- Keeps a toothed belt from wandering off the end of its pulley. Each pulley has one at both ends; 6,000 a year in all.
- It fills the 1.5 mm between the pulley's end face and a ball bearing, and turns with them.
- Shaft there: 20.01 in diameter, stepping up to 21.05 at the pulley's face.
- Belt's back on the pulley: 30.2 in diameter.
- Bearing: the inner ring ends at 23.8 in diameter, and the fixed outer ring begins at 24.1.
- Pulley, flanges and bearings are pushed together through a 32 mm bore.
- Light side rubbing from the belt, up to 1,330 rpm, dry.

The rim has to stand above the belt yet pass the bore: 31 mm does both, 0.4 above the belt's back and 0.5 inside the bore all round.

If the whole disc were 1.5 thick, its rim would rub on the bearing's fixed outer ring. So the rim is 1 thick and a hub of 23 carries on to 1.5. The hub touches the inner ring only and leaves 0.5 beside the outer one.

The bore is 20.1, a free fit on the shaft, since the bearing and pulley hold the flange between them. A 0.2 chamfer clears the root of the shaft's step.

All of it is round, so it is turned from 303 stainless tube, which cuts freely and wastes little in the bore. Tumbling takes off the burrs that would fray the belt.

CAD program (build123d, mm):

```python
"""Belt flange."""

from build123d import *

GUIDE_D, GUIDE_T, GUIDE_HUB_D, GUIDE_L, GUIDE_BORE, GUIDE_CHAMFER = 31, 1, 23, 1.5, 20.1, 0.2
ON_BASE = (Align.CENTER, Align.CENTER, Align.MIN)
DOWN = (0, 0, -1)


def facing(point, way):
    """The place at a point whose z axis looks that way."""
    return Plane(point, z_dir=way).location


with BuildPart() as flange:
    Cylinder(GUIDE_D / 2, GUIDE_T, align=ON_BASE)
    Cylinder(GUIDE_HUB_D / 2, GUIDE_L, align=ON_BASE)  # bears on the inner ring only
    with Locations(facing((0, 0, 0), DOWN)):  # the chamfer clears the root of the shaft's shoulder
        CounterSinkHole(GUIDE_BORE / 2, GUIDE_BORE / 2 + GUIDE_CHAMFER, GUIDE_L, 90)

result = flange.part
```
